This piece ties together a small guarded camera quadcopter, flown outdoors; 20,000 are needed a year. In mm from the rotors' centre (x sideways, y aft), motors hang below it at (±38.9, ±38.9), each on four M2 screws on a 9 circle, with a 2.8 wide shaft clip standing proud in the middle. M2 screws hold guard posts 32.3 out on both axes, and a circuit board below at 18 out on both axes. On top sit a hood (2 mm thread-forming screws from below at ±9.3, -40.4; 1.9 pegs at ±11.3, -63.3), a battery tray (M2 at ±16.2, -7 and ±16.2, 12; screwed from above) and a bracket (M2 at ±9.5, -24.3, likewise). A cable grommet needs a 7 hole at (0, -25.3). Screws under the tray and bracket must lie flush, and the tray's 16.8 wide latch swings down through this piece's level aft of y = 36. Each motor pushes up with 1.13 N; hard landings put about 50 N into each post.

The loads meet in one plane, so a flat sheet does the job, and 20,000 a year pays for a stamping die. I choose 2 mm 7075-T6 for knocks, not for thrust: one 4.3 mm strut carrying all 1.13 N at 35 mm sees 1.13 x 35 / 2.87 = 14 MPa. Drop tests must confirm the landing load.

Each motor pad has two struts, one to a rail beyond the body's end and one to the body's waist, where a lug takes the side post. Aft of the body the two 5 mm rails stand 17.6 mm apart, so the latch can sink between them. Windows over the board and in the lugs save mass.

The 4.5 mm shaft reliefs leave only 1.15 mm of metal to the motor holes, less than the sheet's thickness. The motor holes themselves lie 1.7 mm from the pad's rim, the peg holes 1.8 mm from the prong's, and the two side board holes 1.67 mm from the lug windows, which is also too little to punch. So all of these are drilled after stamping. The battery tray and bracket screw into tapped holes. The four board screws and the rear post's screw are countersunk.

CAD program (build123d, mm):

```python
"""Main plate. Forked arms carry the motor pads; two prongs carry the hood's legs."""

import functools
from math import sqrt
from build123d import *

DIAGONAL = 110
ARM = DIAGONAL / 2 / sqrt(2)
PLATE_Z, PLATE_T = 33, 2
STRUT_ANGLE = 25  # of each inner strut to the keel line; the motor's leads leave along it
ROTORS = {"front left": (1, -1), "front right": (-1, -1), "rear right": (-1, 1), "rear left": (1, 1)}
POST_RADIUS = 32.3
POSTS = [(POST_RADIUS, 0), (0, POST_RADIUS), (-POST_RADIUS, 0), (0, -POST_RADIUS)]
M2 = 2
M2_CLEAR = 2.2
PAD_R, RELIEF_D, MOTOR_PCD = 7.3, 4.5, 9  # motor face: 4 x M2 on a 9 mm circle
STRUT_W, INNER_STRUT_L = 4.3, 35
RAIL_X, RAIL_W, PRONG_Y, PRONG_R, TAIL_Y = 11.3, 5, -63.3, 2.9, 54
FRONT_STRUT_Y, REAR_STRUT_Y = -53.8, 49.5
BODY_Y = (-44, 36)  # aft of this the battery latch sinks between the rails
WAIST = [(RAIL_X, 27), (24.5, 11.5), (32.3, 2.6)]
LUG_R, LUG_WINDOW = 3.6, [(20.8, -5), (28, 0), (20.8, 5)]
CORNER_R, WINDOW_R = 2.5, 1.2
BOARD_WINDOW = (24, 27)  # lightens the plate over the board, within the battery floor's rim
REAR_WINDOW, REAR_WINDOW_Y = (18, 5), 24.5  # lightens it between the board's rear screw and the latch's root
CABLE_Y = -25.3
CABLE_HOLE = 7
SINK_D, REAR_POST = 4.5, POSTS[1]  # the screws under the battery and its holder lie flush
HOOD_BOSS = (9.3, -40.4)
FLANGE_X = 16.2
FLANGE_Y = (-7, 12)
BRACKET_SCREW = (9.5, -24.3)
BOARD_HOLES = 25.5
BOARD_RADIUS = BOARD_HOLES / sqrt(2)
BOARD_SCREWS = [(BOARD_RADIUS, 0), (0, BOARD_RADIUS), (-BOARD_RADIUS, 0), (0, -BOARD_RADIUS)]


def sharp_corners(face):
    ends = [(edge @ t, edge % t) for edge in face.edges() for t in (0, 1)]
    ways = lambda corner: [way for at, way in ends if (at - Vector(corner)).length < 1e-4]
    return [corner for corner in face.vertices() if Vector.cross(*ways(corner)).length > 0.05]


def heading(sx, sy):
    """The way from a motor along its inner strut."""
    return -sy * (90 + sx * STRUT_ANGLE)


MOTORS = [Location((sx * ARM, sy * ARM, PLATE_Z), (0, 0, heading(sx, sy))) for sx, sy in ROTORS.values()]
MOTOR_SCREWS = [tuple((motor * Rot(0, 0, 45 + 90 * k) * Pos(MOTOR_PCD / 2, 0)).position)[:2] for motor in MOTORS for k in range(4)]
HOOD_SCREWS = [(s * HOOD_BOSS[0], HOOD_BOSS[1]) for s in (1, -1)]
HOLDER_SCREWS = [(s * FLANGE_X, y) for s in (1, -1) for y in FLANGE_Y]
BRACKET_SCREWS = [(s * BRACKET_SCREW[0], BRACKET_SCREW[1]) for s in (1, -1)]
PEGS = [(s * RAIL_X, PRONG_Y) for s in (1, -1)]
FLUSH_SCREWS = [*BOARD_SCREWS, REAR_POST]


@functools.cache
def plate_outline():
    with BuildSketch() as plan:
        with Locations((0, sum(BODY_Y) / 2)):
            Rectangle(2 * RAIL_X, BODY_Y[1] - BODY_Y[0])
        Polygon(*[(x, -y) for x, y in WAIST], *reversed(WAIST), align=None)
        SlotCenterPoint((RAIL_X, (PRONG_Y + TAIL_Y) / 2), (RAIL_X, TAIL_Y), RAIL_W)
        for sy, end in ((-1, FRONT_STRUT_Y), (1, REAR_STRUT_Y)):
            pad = Vector(ARM, sy * ARM)
            for root in (Vector(RAIL_X, end), pad + Vector(INNER_STRUT_L, 0).rotate(Axis.Z, heading(1, sy))):
                SlotCenterPoint((pad + root) / 2, root, STRUT_W)
            with Locations(pad):
                Circle(PAD_R)
        with Locations(PEGS[0]):
            Circle(PRONG_R)
        with Locations(POSTS[0]):
            Circle(LUG_R)
        mirror(about=Plane.YZ)
        fillet(sharp_corners(plan.face()), CORNER_R)
        with BuildSketch(mode=Mode.PRIVATE) as windows:
            Polygon(*LUG_WINDOW, align=None)
            mirror(about=Plane.YZ)
            fillet(windows.vertices(), WINDOW_R)
            RectangleRounded(*BOARD_WINDOW, CORNER_R)
            with Locations((0, REAR_WINDOW_Y)):
                RectangleRounded(*REAR_WINDOW, WINDOW_R)
        add(windows.sketch, mode=Mode.SUBTRACT)
    return plan.sketch


PLATE_HOLES = {M2_CLEAR: [*MOTOR_SCREWS, *POSTS, *HOOD_SCREWS, *BOARD_SCREWS, *PEGS], CABLE_HOLE: [(0, CABLE_Y)],
               RELIEF_D: [(sx * ARM, sy * ARM) for sx, sy in ROTORS.values()], M2: [*HOLDER_SCREWS, *BRACKET_SCREWS]}  # the last are tapped

with BuildPart() as plate:
    extrude(plate_outline(), PLATE_T)
    with Locations((0, 0, PLATE_T)):
        for d, places in PLATE_HOLES.items():
            with Locations(*places):
                Hole(d / 2)
        with Locations(*FLUSH_SCREWS):
            CounterSinkHole(M2_CLEAR / 2, SINK_D / 2, counter_sink_angle=90)

result = plate.part
```
